Eight valve levers stick out toward the operator of a walk-behind machine. A rail above them should keep a leaning body off the levers.

Neighbours:
- Two upright plates, 5 mm thick, stand 405 mm apart between centres, one on each side of the levers. Their level top edges are 82 mm long, and the rail is welded to them.
- The lever knobs reach 38 mm past the plates' operator-side ends. Their tops lie 73 mm below the plates' top edges.

Needs:
- Reach out past the knobs, with nothing sharp toward the operator.
- Carry a person leaning with 500 N at mid-span.
- Keep rain out; open ends may take push-in plugs.
- Ten a year, for outdoor use.

A single bent tube gives a smooth rail with no joints on the operator's side. I take 20 x 2 mm round tube in mild steel, which bends and welds easily.

The tube forms a U. Its legs lie along the plates' top edges, 405 mm apart, and its front runs 40 mm past the plates' ends. The outer face is then 50 mm out, 12 mm beyond the knobs.

With 500 N at mid-span, and the front counted as a simple beam, the moment is 500 x 405 / 4 = 51 N m. The tube's section modulus is 464 mm3, so the stress is about 109 MPa, less than half of yield.

Both corners have a 40 mm radius on the centre line, twice the tube's diameter. One bending tool makes both, and no corner is sharp. The legs run 8 mm past the plates at the back and are cut square, so standard plugs close them.

CAD program (CadQuery, mm):

```python
"""Console hoop.

X runs toward the operator, and the plates end at x = 1285. y = 0 lies midway between the plates,
and z = 0 on the tube's centre line, 10 mm above their top edges.
"""

import cadquery as cq

CAGE_W = 400
CAGE_T = 5
HOOP_D = 20
HOOP_WALL = 2
HOOP_BEND = 40
HOOP_X = (1195, 1325)
HOOP_HALF = (CAGE_W + CAGE_T) / 2

path = (
    cq.Workplane("XY")
    .moveTo(HOOP_X[0], -HOOP_HALF)
    .lineTo(HOOP_X[1] - HOOP_BEND, -HOOP_HALF)
    .tangentArcPoint((HOOP_X[1], -HOOP_HALF + HOOP_BEND), relative=False)
    .lineTo(HOOP_X[1], HOOP_HALF - HOOP_BEND)
    .tangentArcPoint((HOOP_X[1] - HOOP_BEND, HOOP_HALF), relative=False)
    .lineTo(HOOP_X[0], HOOP_HALF)
)

hoop = (
    cq.Workplane("YZ", origin=(HOOP_X[0], -HOOP_HALF, 0))
    .circle(HOOP_D / 2)
    .circle(HOOP_D / 2 - HOOP_WALL)
    .sweep(path)
)

result = hoop
```
